A servo is joined to a planetary gearbox by this plate, which may weigh 0.5 kg at most; 3,000 are needed a year. The servo's flange lies on the plate's rear face, the datum, with an 80 mm pilot 3 mm high and four M6 screws on 100 mm, on the diagonals, while the gearbox starts 25 mm above, with a 49.98 mm spigot reaching 4 mm back and four M5 threads on 62 mm, on the axes. In between, a shaft clamp turns within 48 mm diameter from 5.5 to 19.5 mm up, and a 5 mm hex key must reach its screw from one side, 12.5 mm up and 15 mm off the centre line, through an opening that can be shut against dust; the joint carries 20 N m in an emergency stop.

At about 130 cm³ the plate weighs 0.36 kg in 6061-T6; steel would be 1.0 kg, twice the limit. It is milled from block. Outline, motor pilot and spigot bore are cut in one set-up, so the servo lines up with the gearbox.

The outline is 90 mm square with 6.5 mm corners cut off, which still leaves 6 mm of metal outside the M6 threads. These are blind and 12 mm deep, twice the screw's diameter.

The M5 screws go in from the motor side. Their heads sit in counterbores that end 10 mm from the motor face, so they end 2 mm clear of the servo's pilot. At 5 N m they hold 4 × 5 kN × 0.15 × 31 mm = 93 N m.

One 50 mm bore serves the spigot and gives the clamp at least 1 mm all round. The key's hole enters one side 14 mm off centre, 10.5 mm wide inside and threaded M12 x 1.5 at the mouth for a plug.

The model, in CadQuery:

```python
"""Motor adapter. Exchangeable plate with the motor's seat and the way to the clamp screw. Origin: motor face."""

import math
import cadquery as cq

MOTOR_PLAY = 0.02  # the middle of G7
EDGE = 0.5  # usual chamfer
BREAK = 0.3  # small chamfer
ADAPTER_W, ADAPTER_H, ADAPTER_CORNER = 90, 25, 6.5
ACCESS_M = 12
ACCESS_PITCH = 1.5
ACCESS_L = 10
ACCESS_MOUTH_D = 14
ACCESS_OFFSET, Z_CLAMP = 14, 12.5  # the key's way to the clamp screw
MOTOR_PILOT_D, MOTOR_PILOT_DEEP = 80 + MOTOR_PLAY, 4  # IEC 60072 flange FF100
MOTOR_PCD, MOTOR_HOLES, MOTOR_M, MOTOR_THREAD_L = 100, 4, 6, 12  # IEC 60072 flange FF100
ADAPTER_BORE = 50
ADAPTER_PCD = 62
ADAPTER_SCREWS = 4
ADAPTER_M = 5
Z_ADAPTER_SCREW = 10
PITCH = {3: 0.5, 4: 0.7, 5: 0.8, 6: 1.0}
CLEARANCE_D = {3: 3.4, 4: 4.5, 5: 5.5, 6: 6.4}
COUNTERBORE_D = {3: 6.5, 4: 8, 5: 9.5, 6: 11}
DRILL_POINT = 140


def half_section(rows):
    """The sketch of a turned piece."""
    return cq.Workplane("XZ").polyline([(d / 2, z) for d, z in rows]).close()


def point_l(d):
    """The length of a drill's point."""
    return d / 2 / math.tan(math.radians(DRILL_POINT / 2))


def drilled_l(m, thread_l):
    """The depth of a blind thread's core hole."""
    return thread_l + 3 * PITCH[m]


def tapped_hole(m, thread_l):
    """A blind thread below z = 0, with its chamfer, core hole and drill point."""
    core, deep = m - PITCH[m], drilled_l(m, thread_l)
    return half_section([
        (0, 0), (m + PITCH[m], 0), (m, -PITCH[m] / 2), (m, -thread_l), (core, -thread_l),
        (core, -deep), (0, -deep - point_l(core))]).revolve(360, (0, 0, 0), (0, 1, 0)).val()


adapter = (
    cq.Workplane("XY")
    .rect(ADAPTER_W, ADAPTER_W)
    .extrude(ADAPTER_H)
    .edges("|Z").chamfer(ADAPTER_CORNER)
    .edges("#Z").chamfer(BREAK)
)

# motor pilot and the collar's room
adapter = adapter.cut(half_section([
    (0, 0), (MOTOR_PILOT_D + 2 * EDGE, 0), (MOTOR_PILOT_D, EDGE), (MOTOR_PILOT_D, MOTOR_PILOT_DEEP),
    (ADAPTER_BORE, MOTOR_PILOT_DEEP), (ADAPTER_BORE, ADAPTER_H - EDGE), (ADAPTER_BORE + 2 * EDGE, ADAPTER_H),
    (0, ADAPTER_H)]).revolve(360, (0, 0, 0), (0, 1, 0)))

# screws to the rear cover, and threads for the motor
motor_face = cq.Workplane(cq.Plane(origin=(0, 0, 0), xDir=(1, 0, 0), normal=(0, 0, -1)))
motor_thread = tapped_hole(MOTOR_M, MOTOR_THREAD_L)
adapter = (
    adapter.copyWorkplane(motor_face)
    .polarArray(ADAPTER_PCD / 2, 0, 360, ADAPTER_SCREWS)
    .cboreHole(CLEARANCE_D[ADAPTER_M], COUNTERBORE_D[ADAPTER_M], Z_ADAPTER_SCREW)
    .copyWorkplane(motor_face)
    .polarArray(MOTOR_PCD / 2, 180 / MOTOR_HOLES, 360, MOTOR_HOLES)
    .cutEach(lambda loc: motor_thread.moved(loc), True)
)

# access hole
adapter = (
    adapter.copyWorkplane(cq.Workplane("XZ", origin=(0, -ADAPTER_W / 2, 0)))
    .pushPoints([(-ACCESS_OFFSET, Z_CLAMP)])
    .hole(ACCESS_M - ACCESS_PITCH, ADAPTER_W / 2)
    .pushPoints([(-ACCESS_OFFSET, Z_CLAMP)])
    .cskHole(ACCESS_M, ACCESS_MOUTH_D, 90, ACCESS_L + 2 * ACCESS_PITCH)
)

result = adapter
```
